Toner is melted onto paper by a hot roller at 180 °C, with an 800 W lamp along its axis; from cold it must be ready within a minute. It turns in two 15 x 28 x 7 mm ball bearings set flush in its ends, whose inner rings sit on fixed stubs with shoulders 446.6 mm apart. A soft roller drives it by friction at 262 mm/s, and presses on it with about 170 N spread over 401 mm. Sheets are up to 297 mm wide, and a fixed edge that peels them off stands 15.7 mm from the axis. Molten toner must not stick. One is used per printer, 12,000 a year.

Fast heating asks for little metal, and an even temperature for a good conductor, so the roller is a drawn tube of aluminium 5052-H32, sawn to length. The bearings set the bore at 28 mm. An outside diameter of 30 mm leaves a 1 mm wall and 0.7 mm to the peeling edge.

The tube weighs about 108 g; warming it by 160 K takes 108 x 0.9 x 160/800 = 19 s. The wall is still strong enough: 170 N gives about 10 N m at mid-span, and on a section modulus of 639 mm³ that is 16 MPa.

Its length is 444.2 mm, 2.4 mm less than the gap between the shoulders. Hot, it grows by about 1.8 mm, so a tube that filled the gap cold would jam its bearings. A baked PTFE coat of 20 µm keeps toner from sticking.

CAD program (FreeCAD, mm):

```python
"""Heat roller."""

import FreeCAD as App
import Part
from FreeCAD import Vector

SHEET = 1.5
SPAN = 425
BIG_TYRE = 30
FUSER_END_H = 12.5
FUSER_WALL = 2.2
BEARING = (15, 28, 7)
HEAT_PLAY = 1.2


def grown(span, by):
    return span[0] - by, span[1] + by


STUB_ROOT = FUSER_END_H - FUSER_WALL - 1  # the shoulder that the heat roller's bearing meets
HEAT_Z = grown((0, SPAN), SHEET + STUB_ROOT - HEAT_PLAY)
outer = BIG_TYRE
bore = BEARING[1]
z = HEAT_Z

base = Vector(0, 0, z[0])
length = z[1] - z[0]
result = Part.makeCylinder(outer / 2, length, base).cut(
    Part.makeCylinder(bore / 2, length, base)
)
Part.show(result)
```
